In the handle of a folding hand tool, a leaf spring is fixed for good under the back, on which the palm presses, so nothing may stand out there. Taking the outer face as datum, the back is 1.21 mm thick with a 2.6 mm hole and a 90 degree countersink 3.6 mm across, and the 0.76 mm spring lies directly beneath with a 2.6 mm hole in line; the spring pries at the joint with up to about 200 N. Below the spring there is 3 mm of free height, the joint sees sweat and rain, and each tool has two, or 100,000 a year.

The countersink sets the outer end: a 3.6 mm, 90 degree head that finishes level with the back. The shank is 2.5 mm, an easy fit in the 2.6 mm holes, and grips 1.21 + 0.76 = 1.97 mm.

Inside, the tail is set to a flat disc 3.6 mm across and 0.8 mm thick, so it overlaps the spring's hole by 0.5 mm all round. At 200 N the shank sees 200 / 4.9 = 41 MPa. The disc shears round the shank over π x 2.5 x 0.8 = 6.3 mm², or 32 MPa. Its bending is more critical, as the spring bears on it about 0.3 mm out from the shank. A disc 0.35 mm thick would see 200 x 0.3 / (π x 2.5 x 0.35² / 6) = 374 MPa, while soft 304 yields at about 210 MPa and what the pressing adds to that is not known. The 0.8 mm brings the bending down to 72 MPa and fits the 3 mm below the spring. Soft 304 carries all three, spreads without cracking and doesn't rust in sweat. The rivet is cold headed, and its tail is pressed flat once the spring is in place.

CAD program (CadQuery, mm):

```python
"""Flush rivet, as set. z = 0 is the spring's inner face and z points outward: the back's outer face is at z = 1.97."""

import cadquery as cq

COVER_T = 1.21
RIVET_D = 2.5
RIVET_SINK = 3.6
RIVET_TAIL = 0.8  # stiff enough for the spring's pull, which bends the disc
TANG_AT = (-16, -9)
BACK = -TANG_AT[1]
TAIL_LEAF = dict(t=0.76, seat=BACK - COVER_T, reach=13, rivet=4, angle=7, free=2, tip=1.7, width=7.2, rib=0.55)
RIVET_GRIP = COVER_T + TAIL_LEAF["t"]


def sunk_head(d, sink, top):
    return [(0, top), (sink / 2, top), (d / 2, top - (sink - d) / 2)]


RIVET = sunk_head(RIVET_D, RIVET_SINK, RIVET_GRIP)
corners = RIVET + [(RIVET_D / 2, 0), (RIVET_SINK / 2, 0), (RIVET_SINK / 2, -RIVET_TAIL), (0, -RIVET_TAIL)]

result = (
    cq.Workplane("XZ")
    .polyline(corners)
    .close()
    .revolve(360, (0, 0, 0), (0, 1, 0))
    .faces("<Z")
    .edges()
    .fillet(0.2)
)
```
